Inside a clamp's air cylinder, this part carries the piston's force to the linkage: up to 804 N pushing and 691 N pulling, over a 44.2 mm stroke. At the front it turns on a 6.88 mm hardened pin between link cheeks 6.4 mm apart, whose ends have a 6.15 mm radius about that pin. It slides through a polyurethane seal and a sintered bush, both for a 12 mm shaft. When fully drawn in, the pin is still 13.2 mm ahead of the cylinder's face. The piston seats 88.2 mm behind the pin; it has an 8.5 mm hole, is 7.5 mm thick there, and is held by an M8 locknut. No air may leak through that hole. Damp air and weld dust reach the exposed length, and 6,000 are made a year.

Rust or scratches on the sliding surface would soon cut the seal, so the rod is stainless, in grade 303 because nearly all its features are machined. It is ground to 11.97 mm before the ends are cut. Stainless steel answers only the rust: grade 303 is soft, and weld dust can still scratch it where the seal's wiper lip fails to sweep it off. So the bar must also get about 0.02 mm of hard chrome before the ends are cut, with the 11.97 mm measured over the chrome.

The eye is made from the rod itself, with two milled flats 6.0 mm apart, a round end and a reamed 7.0 mm hole. Between the flats the round rod has a section of 68.7 mm², and the hole leaves 68.7 − 7 × 6 = 26.7 mm² of it. There the pull makes 691 / 26.7 = 26 MPa, so a separate fork end would add only cost. The flats end 9.5 mm behind the pin. That is past the link's cheeks, yet still 3.7 mm ahead of the cylinder's face when drawn in, so they never reach the seal in use. At assembly the eye does pass through the seal, and a thin fitting sleeve must cover the edges of the flats.

At the back, a shoulder takes the push and an 8.47 mm stem centres the piston. A groove in the stem holds a 7 × 1 O-ring, which closes the leak path. A 6.2 mm relief lets the M8 thread finish cleanly.

CAD program (CadQuery, mm):

```python
"""Rod."""

from math import dist
import cadquery as cq

ROD_PIVOT = (13.0, 69.4)
TRUNNION = (74.0, 50.8)
SLEEVE_HOLE = 7.0
BREAK = 0.3  # lead-in chamfers
BLOCK_L = 20.3
TRUNNION_X = 6.4
SPIGOT_L = 6.0
ROD_D, ROD_PLAY = 12.0, 0.03  # f7
EYE_W, EYE_R, FLAT_L = 6.0, 6.0, 9.5
STEM_D = 8.5  # carries the piston
M8 = 8.0
THREAD_L = 11.5
THREAD_CHAMFER = 1.0
RELIEF_D, RELIEF_W = 6.2, 2.5
STEM_GLAND_D, STEM_GLAND_AT, STEM_GLAND_W = 7.0, 1.8, 1.5  # for an O-ring 7 x 1
PISTON_L = 17.5
BUMPER_T = 3.0
RECESS = 2.0
NUT_WELL = 8.0
OVERRUN = 1.5  # the link stops before the bumper meets the block
SPIGOT_END = BLOCK_L + SPIGOT_L
BUMPER_PROUD = BUMPER_T - RECESS
EYE_X = TRUNNION_X - dist(ROD_PIVOT, TRUNNION)
PISTON_X = SPIGOT_END + OVERRUN + BUMPER_PROUD
SHOULDER = PISTON_X + RECESS - EYE_X
NUT_SEAT = SHOULDER + PISTON_L - RECESS - NUT_WELL
ROD_L = NUT_SEAT + THREAD_L


r, stem, gland, relief = (ROD_D - ROD_PLAY) / 2, (STEM_D - ROD_PLAY) / 2, SHOULDER + STEM_GLAND_AT, NUT_SEAT - RELIEF_W
rod = (
    cq.Workplane("XY")
    .polyline([(-EYE_R, 0), (-EYE_R, r), (SHOULDER - BREAK, r), (SHOULDER, r - BREAK), (SHOULDER, stem), (gland, stem),
               (gland, STEM_GLAND_D / 2), (gland + STEM_GLAND_W, STEM_GLAND_D / 2), (gland + STEM_GLAND_W, stem), (relief, stem),
               (relief, RELIEF_D / 2), (NUT_SEAT, RELIEF_D / 2), (NUT_SEAT, M8 / 2), (ROD_L - THREAD_CHAMFER, M8 / 2),
               (ROD_L, M8 / 2 - THREAD_CHAMFER), (ROD_L, 0)])
    .close()
    .revolve(360, (0, 0, 0), (1, 0, 0))
)

# The eye: two flats, a round end and the pin's hole
flats = (
    cq.Workplane("XY")
    .pushPoints([(FLAT_L - ROD_D, (EYE_W + ROD_D) / 2), (FLAT_L - ROD_D, -(EYE_W + ROD_D) / 2)])
    .box(2 * ROD_D, ROD_D, ROD_D)
)
round_end = (
    cq.Workplane("XZ")
    .moveTo(0, EYE_R)
    .threePointArc((-EYE_R, 0), (0, -EYE_R))
    .lineTo(0, -ROD_D)
    .lineTo(-ROD_D, -ROD_D)
    .lineTo(-ROD_D, ROD_D)
    .lineTo(0, ROD_D)
    .close()
    .extrude(ROD_D, both=True)
)
pin_hole = cq.Workplane("XZ").circle(SLEEVE_HOLE / 2).extrude(ROD_D, both=True)

result = rod.cut(flats).cut(round_end).cut(pin_hole)
```
